Two 608 bearings, each 7 mm wide, are pressed by their inner rings on the 8 mm journal of a centrifuge spindle, and these rings must be kept 8 mm apart. The end face of an inner ring is 12.5 mm across with the bearing's seal just outside it, while the outer rings have to stay free to slide in a 22 mm housing bore. Magnet pull, a preload spring and the loaded rotor together send about 90 N, an estimate, from one inner ring to the other, at up to 100 °C in a vacuum that acid vapour reaches; the yearly need is 1,000.

Only the inner rings may be touched, so the spacer is a plain sleeve 11.5 mm across. That is 0.5 mm inside the edge of the ring's face all round, and it stays clear of the seals and outer rings.

Its length of 8 mm sets the distance between the bearings. Both ends are faced on the lathe, because ends out of parallel would tilt the rings on the shaft.

The bore is 8.2 mm. With 0.1 mm of room all round, the sleeve slides over the journal by hand, while the bearings on either side are pressed on. The remaining wall of 1.65 mm has a section of 51 mm², so the load gives only 90 / 51 = 1.8 MPa.

Stainless steel 316 is chosen for the acid vapour: rust here would creep into the bearings. The part is turned from bar and tumbled to take off burrs, which could otherwise hold the rings out of square.

The model, in CadQuery:

```python
"""Bearing spacer."""

import cadquery as cq

JOURNAL = 8
BEARING_W = 7
BEARING_Z = (141, 156)
COLLAR_D = 11.5


def sleeve(bore, d, length):
    return cq.Workplane("XY").circle(d / 2).circle(bore / 2).extrude(length)


SPACER = (JOURNAL + 0.2, COLLAR_D, BEARING_Z[1] - BEARING_Z[0] - BEARING_W)  # between the inner rings

result = sleeve(*SPACER)
```
